A small gearmotor has to move a nut that swings a retracting leg. Design the screw between them. All distances are from the motor's face.

The motor's D shaft is 3 mm, 2.5 over its flat, and 4.1 mm long. It gives 0.106 N m at stall and must not take thrust. Two housing ribs with inner faces at 1.2 and 5.9 mm can take it, through PTFE washers of 3.2 × 6 × 0.5 mm. The nut is brass, tapped 4-40 UNC, 4.9 mm long, and its middle travels from 10.45 to 37.95 mm. Thrust reaches 168 N either way. A last rib, from 41.4 to 42.9 mm, has a 2.3 mm seat for the free end.

It runs greased in an unsealed housing. Make 6,000 a year.

Thrust has to bypass the motor, so the head is a 6 mm collar, 3.4 mm long, that runs between the two washers with 0.15 mm of float at each side. A D socket 2.6 mm deep, with 0.15 mm of play, slips over the shaft and passes on torque only.

The shape is a headed bolt's, and 6,000 a year suits heading: shank and tip are extruded, the collar is upset round its socket, and the thread is rolled on a 2.43 mm blank. A 2.9 mm neck passes the washer. The thread covers the nut at both ends of its travel, and a 2.1 mm tip turns in the last seat.

At stall the 2.07 mm thread core sees about 61 MPa in torsion and 50 MPa from thrust, which is light for 23MnB4.

CAD program (OpenSCAD, mm):

```openscad
// Lead screw. Its head floats on the motor's shaft and is the thrust collar, between two PTFE washers.
//
// z = 0 is the head's socketed face, 1.85 mm from the motor's face, and z runs toward the tip.
// The _X values are measured from the leg's pivot, 24.2 mm from the motor's face, and grow toward the motor.

$fn = 96;
eps = 0.01;

WALL = 1.2;
CHAMFER = 0.3;
MOTOR_X = 24.2;
SHAFT_D = 3;
SHAFT_FLAT = 2.5;
THREAD_D = 2.845;
LEAD = 0.635;
THREAD_BLANK = 2.43;
COUPLER_D = 6;
COUPLER_L = 3.4;
D_SOCKET_DEEP = 2.6;
D_SOCKET_PLAY = 0.15;
END_FLOAT = 0.15;
SCREW_NECK_D = 2.9;
SCREW_NECK_L = 0.7;
SCREW_CONE_L = 0.5;
WASHER_T = 0.5;
COUPLER_X = MOTOR_X - WALL - WASHER_T - END_FLOAT;
THREAD_END_X = -16.7;
TIP_D = 2.1;
TIP_L = 2.4;

// The section of the motor's D shaft.
module d_socket(play) {
    difference() {
        circle(d = SHAFT_D + play);
        translate([-SHAFT_D, SHAFT_FLAT - SHAFT_D / 2 + play / 2])
            square([2 * SHAFT_D, SHAFT_D]);
    }
}

SHANK_FROM = COUPLER_L + SCREW_NECK_L + SCREW_CONE_L;
THREAD_FROM = SHANK_FROM + LEAD;
THREAD_TO = COUPLER_X - THREAD_END_X;
SCREW_L = THREAD_TO + TIP_L;

// Half the section of the turned piece, as (radius, z).
module lead_screw_profile(thread_d) {
    collar = COUPLER_D / 2;
    neck = SCREW_NECK_D / 2;
    blank = THREAD_BLANK / 2;
    crest = thread_d / 2;
    tip = TIP_D / 2;
    polygon([
        [0, 0],
        [collar - 0.15, 0],
        [collar, 0.15],
        [collar, COUPLER_L - 0.15],
        [collar - 0.15, COUPLER_L],
        [neck, COUPLER_L],
        [neck, COUPLER_L + SCREW_NECK_L],
        [blank, SHANK_FROM],
        [blank, THREAD_FROM],
        [crest, THREAD_FROM],
        [crest, THREAD_TO - 0.25],
        [blank, THREAD_TO - 0.25],
        [tip, THREAD_TO],
        [tip, SCREW_L - CHAMFER],
        [tip - CHAMFER, SCREW_L],
        [0, SCREW_L]
    ]);
}

module screw() {
    difference() {
        rotate_extrude()
            lead_screw_profile(THREAD_D);
        translate([0, 0, -eps])
            linear_extrude(height = D_SOCKET_DEEP + eps)
                d_socket(D_SOCKET_PLAY);
    }
}

screw();
```
